Design the left ear for a rhinoceros-headed toy robot. It is a fixed ornament, but children will lift the toy by it, and it may land on it from 850 mm.

The skull has a socket for it. Datum: x outward from the head's middle, y backward, z above the table.
- Skull side face: x = 20.6.
- Socket: y from -8.9 to -4.4, z from 280.8 to 290, open from the side face to x = 14.6, with slight draft.
- The ear goes in from outside, while the skull is still in two halves.
- The arms' lids begin at x = 55.

The ear should sweep backward and show a hollow to the front. We need 100,000 a year.

The narrow socket leaves too little plastic round a screw, so the ear has a root that is glued. The root fills the socket, about 4.4 × 9.2 mm and 6 mm deep. Its four sides give 2 × (4.4 + 9.2) × 6 ≈ 160 mm² of bond, loaded in shear when the ear is pulled.

The blade is solid ABS, which glues well to a skull of the same plastic. It is 4.8 mm thick at the skull, where a knock bends it most, and about 3 mm near the tip. It reaches x = 34.9 and sweeps back at 30°, so a blow from the front tends to glance off. A dish 0.6 mm deep makes the hollow of the ear.

The shape draws front to back in a two-plate mould parted on the ear's back. The gate is on the root, where the glue joint hides it.

The blade's edges outside the skull have a radius of 0.5 mm. Without it the outer one at the back is a corner of only about 53°, just where children's fingers close round the ear. The back plate forms the round at the back, and the parting line runs along it. The dish is too shallow for so much: its rim gets a radius of 0.3 mm from the 0.6 mm ball cutter that mills round it in the front plate.

The model, in CadQuery:

```python
"""Left ear."""

import math
import cadquery as cq

DRAFT = 1.0  # degrees, on the sides of the dish
RIB_DRAFT = 0.6  # degrees, on the root
RELIEF = 0.6  # depth of the dish; a 0.6 mm ball cutter rounds its rim in the mould
BLEND = 0.5  # the radius of the blade's edges
EAR = [(20.6, 280.6), (31.5, 281.2), (35, 284), (34.8, 295.6), (33, 296.2), (20.6, 290.2)]  # x and z round its back
EAR_FACE, EAR_SWEEP = [(20.6, -9.2, 281.2), (31.2, -3.6, 281.8), (34.6, 0.8, 284.4), (34.4, 0.8, 295.2), (32.8, -1.6, 295.3), (20.6, -9.2, 289.8)], 30
EAR_DISH = [(24.5, 283.5), (29.3, 284), (30.5, 292), (28, 290.7), (27.6, 286.6), (24.5, 286)]
EAR_TAB, EAR_ROOT = (-8.9, -4.4, 280.8, 290), 14.6  # y and z of the root, which is glued 6 deep in the skull; its end

# three corners of each facet of the blade: 0 to 5 lie on its face, 6 to 11 on its back
FACETS = [
    (6, 8, 10),  # back
    (0, 1, 5), (1, 4, 5), (1, 2, 4),  # face
    (1, 6, 7), (1, 7, 8), (1, 2, 8),  # underside
    (2, 8, 9),  # outer end
    (3, 4, 10), (5, 10, 11), (4, 5, 10),  # top
]


def tan(degrees):
    return math.tan(math.radians(degrees))


def outline(points, inset=0.0):
    """The corners of a counterclockwise outline, moved inward by inset."""
    flat = [cq.Vector(*p) for p in points]
    corners = []
    for k, p in enumerate(flat):
        come, go = (p - flat[k - 1]).normalized(), (flat[(k + 1) % len(flat)] - p).normalized()
        p = p + cq.Vector(0, 0, 1).cross(come + go) * (inset / (1 + come.dot(go)))
        corners.append((p.x, p.y))
    return corners


def ear_back(x):
    return EAR_TAB[1] + (x - EAR[0][0]) * tan(EAR_SWEEP)


def blade(inset=0.0):
    """The sharp blade, its facets moved inward by inset; it runs 1 mm into the skull."""
    corners = [cq.Vector(*p) for p in EAR_FACE] + [cq.Vector(x, ear_back(x), z) for x, z in EAR]
    middle = sum(corners, cq.Vector(0, 0, 0)) * (1 / len(corners))
    lump = cq.Workplane("XY", origin=(skull - 1, -15, 270)).box(20.4, 24, 40, centered=False)
    for i, j, k in FACETS:
        a, b, c = corners[i], corners[j], corners[k]
        normal = (b - a).cross(c - a).normalized()
        if normal.dot(middle - a) > 0:
            normal = normal * -1
        outside = cq.Workplane(cq.Plane(origin=a - normal * inset, normal=normal)).rect(200, 200).extrude(100)
        lump = lump.cut(outside)
    return lump


y0, y1, z0, z1 = EAR_TAB
skull = EAR[0][0]

# the blade, its edges rounded but for those that lie on the skull
core = blade(BLEND)
ear = core.solids().shell(BLEND).union(core)
ear = ear.cut(cq.Workplane("YZ", origin=(skull, 0, 288)).rect(60, 60).extrude(-5))

# the dish
dish = (
    cq.Workplane("XZ")
    .polyline(EAR_DISH).close()
    .workplane(offset=10)
    .polyline(outline(EAR_DISH, -10 * tan(DRAFT))).close()
    .loft(ruled=True)
)
ear = ear.cut(dish.cut(blade().translate((0, RELIEF, 0))))

# the root
root = (
    cq.Workplane("XZ", origin=(0, y1 - 0.02, 0))
    .center((EAR_ROOT + skull + 0.1) / 2, (z0 + z1) / 2)
    .rect(skull + 0.1 - EAR_ROOT, z1 - z0 - 0.04)
    .extrude(y1 - y0 - 0.12, taper=RIB_DRAFT)
)

result = ear.union(root)
```
